For the battery bay of a toy: the plate at each end of the cell string, where current leaves for the circuit board. There are two in a toy, 200,000 a year.

Heights are from the bay's floor. The AA cell's axis lies at 7.15 mm. The plate stands against the bay's end wall, which backs it, and may take up to 0.8 mm of the bay's length. One of the two plates also carries a soldered coil spring, 4.8 mm across, on the cell's axis; the other meets the cell's button, 5.1 mm across. The spring presses with about 5 N. The next cell's plate begins 9.3 mm to one side of this cell's axis, and the bay's wall is 7.5 mm to the other.

The floor is 1.5 mm thick and can have a slot. A lead, 1 mm across, is soldered on beneath it, and two on the plate that carries the spring; 6 mm is free there below the floor's top face. Current is 0.4 A, and 1.4 A at worst. It mustn't corrode or fall out when cells are changed.

The end wall takes the spring's push, so the plate can be flat and thin. I stamp it from 0.5 mm brass, which conducts and solders well, and plate it with nickel against corrosion.

The face is 11 mm wide and 11.4 mm high. The spring reaches from 4.75 to 9.55 mm and so lies wholly on it, and 3.8 mm remains to the next plate.

One tang, 2.4 mm wide, goes down through a slot in the floor that is slightly narrower. Just under the floor it has a barb 0.35 mm wide on each side. The barbs taper toward the tip, so the plate pushes in by hand tool and then can't come back out.

Below them the tang runs on as a solder tag, 1.8 mm wide, to 5 mm under the floor's top face. Two leads, stripped, fit on it side by side. Its section is 0.9 mm², so the worst current is 1.6 A/mm² and heats it very little. A 1.6 mm hole near the foot takes the die's pilot, and the outer corners are rounded by 0.5 mm.

The part in FreeCAD (millimetres):

```python
"""Terminal contact."""

import FreeCAD as App
import Part
from FreeCAD import Vector

CONTACT_T, CONTACT_HIGH, CONTACT_WIDE, TANG_WIDE, TERMINAL_TAG = 0.5, 11.4, 11, 2.4, 5
CONTACT_CORNER, CONTACT_PILOT_D, CONTACT_PILOT_Y = 0.5, 1.6, 2.2
BAY_FLOOR_T, BARB, BARB_LONG = 1.5, 0.35, 1.8


def contact_outline(wide, tangs, long):
    """A plate with barbed tangs that are pressed through the bay's floor."""
    half, under = TANG_WIDE / 2, -BAY_FLOOR_T - 0.1
    flank = [(half, 0), (half, under), (half + BARB, under), (half + BARB, under - 0.3), (half - 0.3, under - BARB_LONG), (half - 0.3, -long)]
    points = [(-wide / 2, 0)]
    for x in tangs:
        points += [(x + way * across_tang, y) for way in (-1, 1) for across_tang, y in flank[::-way]]
    return points + [(wide / 2, 0), (wide / 2, CONTACT_HIGH), (-wide / 2, CONTACT_HIGH)]


TERMINAL_OUTLINE = contact_outline(CONTACT_WIDE, (0,), TERMINAL_TAG)

blank = Part.makePolygon([Vector(x, y, 0) for x, y in TERMINAL_OUTLINE + TERMINAL_OUTLINE[:1]])
plate = Part.Face(blank).extrude(Vector(0, 0, CONTACT_T))

# upright edges at the tag's tip and at the top of the plate
corners = [
    e for e in plate.Edges
    if abs(e.CenterOfMass.z - CONTACT_T / 2) < 1e-4
    and min(abs(e.CenterOfMass.y + TERMINAL_TAG), abs(e.CenterOfMass.y - CONTACT_HIGH)) < 1e-4
]
plate = plate.makeFillet(CONTACT_CORNER, corners)
plate = plate.cut(Part.makeCylinder(CONTACT_PILOT_D / 2, CONTACT_T, Vector(0, CONTACT_PILOT_Y, 0)))

result = plate
Part.show(result)
```
